Background: a camera unit's housing is open at the back, where two gear trains are fitted. This part closes it against rain, and comes off for service.

Datum: the tilt axis for heights, the housing's middle plane, and the joint plane on the gasket.

- Joint face 170 mm wide, from 124 below to 48 above the axis, corners of 12 mm radius.
- M4 threads 68 mm either side, at 110 below and 34 above; the gasket is 0.8 mm thick when closed.
- Gears and shaft ends inside stand up to 15.2 mm past the joint. One gear, 59.2 across, is centred 45.6 to the right and 76 below.
- The joint lies 46.8 mm behind the axis. The camera's cradle swings round behind at a radius of 72.5 mm, or 69.5 beyond 81 from the middle, and must not touch. Its inner face is flat. At the end of its range it stands upright behind and reaches 68 below the axis; a stop holds it 1.5° further on.
- Outdoor use; 150 a year, with cheap tooling.

The lid has to fit between gears that reach 15.2 mm out and a cradle that passes 25.7 mm out. I make it 21.2 mm deep with a 4 mm wall, which leaves 2 mm over the shaft ends and more than 2.5 under the cradle.

A square top corner would reach 83 mm from the axis and be struck. So from 12 mm above the axis the back slopes forward, with a 30 mm radius at the knee, and the lid stays inside the sweep down to 25 mm below the axis. Lower down the back lies outside that circle, but there the cradle's flat face only comes upright, 4.5 mm behind the lid, or 2.7 at the stop. Rounded side edges clear the tighter limit near the ends.

At 150 a year a sand casting in A356 needs only a pattern, and 1.5° of draft releases it. The screw bosses run into the side walls, which leaves no thin slots of sand and keeps them clear of the gear. They are 12 to 21 mm thick and freeze after the 4 mm walls, which can't feed them, so the foundry sets a riser or a chill at each. Only the joint face and the screws' seats are machined. The heads sit 7 mm above the joint, so M4 × 16 screws engage about 8 mm.

The part in build123d (millimetres):

```python
"""Rear lid, built with its joint face on z = 0: z points to the rear and y up, and the tilt axis lies at y = 760."""

import math
from build123d import *

DOWN = (Align.CENTER, Align.CENTER, Align.MAX)
CUT = Mode.SUBTRACT
SIDES = (-1, 1)
PZ = Vector(0, 0, 1)
CLEAR = {2.5: 2.9, 3: 3.4, 4: 4.5, 5: 5.5, 6: 6.6, 8: 9}
HEAD_ROOM = {3: 6.2, 4: 8, 5: 9.5, 6: 11, 8: 15}
DRAFT = 1.5
TILT_Z = 760
BODY_X = 85
BODY_Y = 46
BODY_Z = (636, 816)
BODY_R = 12
CAST_WALL = 4
FRONT_Y, FRONT_KNEE, REAR_Y = -80, 715, 68
PLATE_RECESS, PLATE_RECESS_Z = (90, 26, 4, 0.8), 694  # for the type plate
FRONT_SCREWS = [(s * 68, z) for s in SIDES for z in (665, 794)]
REAR_SCREWS = [(s * 68, z) for s in SIDES for z in (650, 794)]
GASKET_GAP = 0.8


def tan(degrees):
    return math.tan(math.radians(degrees))


def sin(degrees):
    return math.sin(math.radians(degrees))


def cos(degrees):
    return math.cos(math.radians(degrees))


def mid(pair):
    return (pair[0] + pair[1]) / 2


def down(spots, z):
    """Places for screws that go down from height z."""
    return [Pos(*p, z) for p in spots]


def outline(points, inset=0.0):
    """A face through (x, y) or (x, y, r), where r rounds the corner and -r chamfers it, set in all round by inset."""
    with BuildSketch() as face:
        Polygon(*[p[:2] for p in points], align=None)
        for x, y, r in [p for p in points if len(p) > 2 and p[2]]:
            corner = face.vertices().sort_by_distance((x, y, 0))[0]
            fillet(corner, r) if r > 0 else chamfer(corner, -r)
        if inset:
            offset(amount=-inset, kind=Kind.INTERSECTION)
    flat = face.sketch.face()
    return flat if flat.normal_at().Z > 0 else -flat


def rounded(width, height, radius):
    return outline([(i * width / 2, j * height / 2, radius) for i, j in ((-1, -1), (1, -1), (1, 1), (-1, 1))])


def pocket(place, width, height, radius, depth):
    """A rounded window or pocket that goes depth into the face at place."""
    extrude(place * rounded(width, height, radius), -depth, mode=CUT)


def drill(places, d, depth):
    with Locations(*places):
        Cylinder(d / 2, depth, align=DOWN, mode=CUT)


def counterbore(places, d, depth, sunk):
    drill(places, CLEAR[d], depth)
    drill(places, HEAD_ROOM[d], sunk)


def flank(side, half, z, draft=DRAFT, y=0, taper=0):
    """The plane of a side wall through (half, y, z); it leans in by draft going up, and by taper going back."""
    normal = Vector(side * cos(draft) * cos(taper), cos(draft) * sin(taper), sin(draft))
    return Plane((side * half, y, z), PZ.cross(normal), normal)


def slab(profile, flanks, radius, inset=0.0, open_below=True):
    """A side view drawn out between two flanks, with rounded edges; with inset, the room inside it."""
    with BuildPart() as body:
        extrude(Plane.YZ * outline(profile, inset), max(abs(p.origin.X) for p in flanks) + 60, both=True)
        for plane in flanks:
            split(bisect_by=plane.offset(-inset), keep=Keep.BOTTOM)
        low = body.part.bounding_box().min.Z + (0.1 if open_below else -1)
        fillet([e for f in body.faces() if abs(f.normal_at().X) > 0.9 for e in f.edges() if e.center().Z > low], radius - inset)
    return body.part


def housing_face(y):
    """Half width, foot and top of the housing at y from its middle."""
    grow = (BODY_Y - y) * tan(DRAFT)
    return BODY_X + grow, BODY_Z[0] - grow, BODY_Z[1] - 8 + (BODY_Y - y) * tan(10)


COVER_SEAT = 7  # from the joint face to the heads of the cover screws


def lid_body(way, inset=0.0, stock=0.0):
    """A cover of the housing as a solid, or the room in it; stock lies on its joint face."""
    half, low, top = housing_face(BODY_Y)
    deep, below = (-FRONT_Y if way < 0 else REAR_Y) - BODY_Y - GASKET_GAP, 12
    foot = [(low - below * tan(DRAFT), -below), (low + deep * tan(DRAFT), deep, BODY_R + 1)]
    knee = [(FRONT_KNEE, deep, 60), (top - 2, 11, BODY_R + 1)] if way < 0 else [(TILT_Z + 12, deep, 30), (top - 2, 7, BODY_R + 1)]
    body = slab(foot + knee + [(top + below * tan(10), -below)], [flank(s, half, 0) for s in SIDES], BODY_R, inset)
    return body.solid().split(Plane.XY.offset(-stock - bool(inset)))


def lid_room(way, stock=0.0):
    screws = FRONT_SCREWS if way < 0 else REAR_SCREWS
    with BuildPart() as room:
        add(lid_body(way, CAST_WALL, stock))
        for x, z in screws:  # bosses that run into the walls beside them
            low, high = z - (7.5 if z > BODY_Z[0] + 20 else 30), z + (7.5 if z < TILT_Z else 30)
            extrude(Pos(x + math.copysign(10, x), mid((low, high)), -stock - 1) * rounded(35, high - low, 7), 40, taper=-DRAFT, mode=CUT)
    return room.part


way = 1

with BuildPart() as cover:
    add(lid_body(way))
    add(lid_room(way), mode=CUT)
    counterbore(down(FRONT_SCREWS if way < 0 else REAR_SCREWS, 40), 4, 40, 40 - COVER_SEAT)
    if way < 0:
        pocket(Pos(0, PLATE_RECESS_Z, -FRONT_Y - BODY_Y - GASKET_GAP), *PLATE_RECESS)

result = cover.part
```
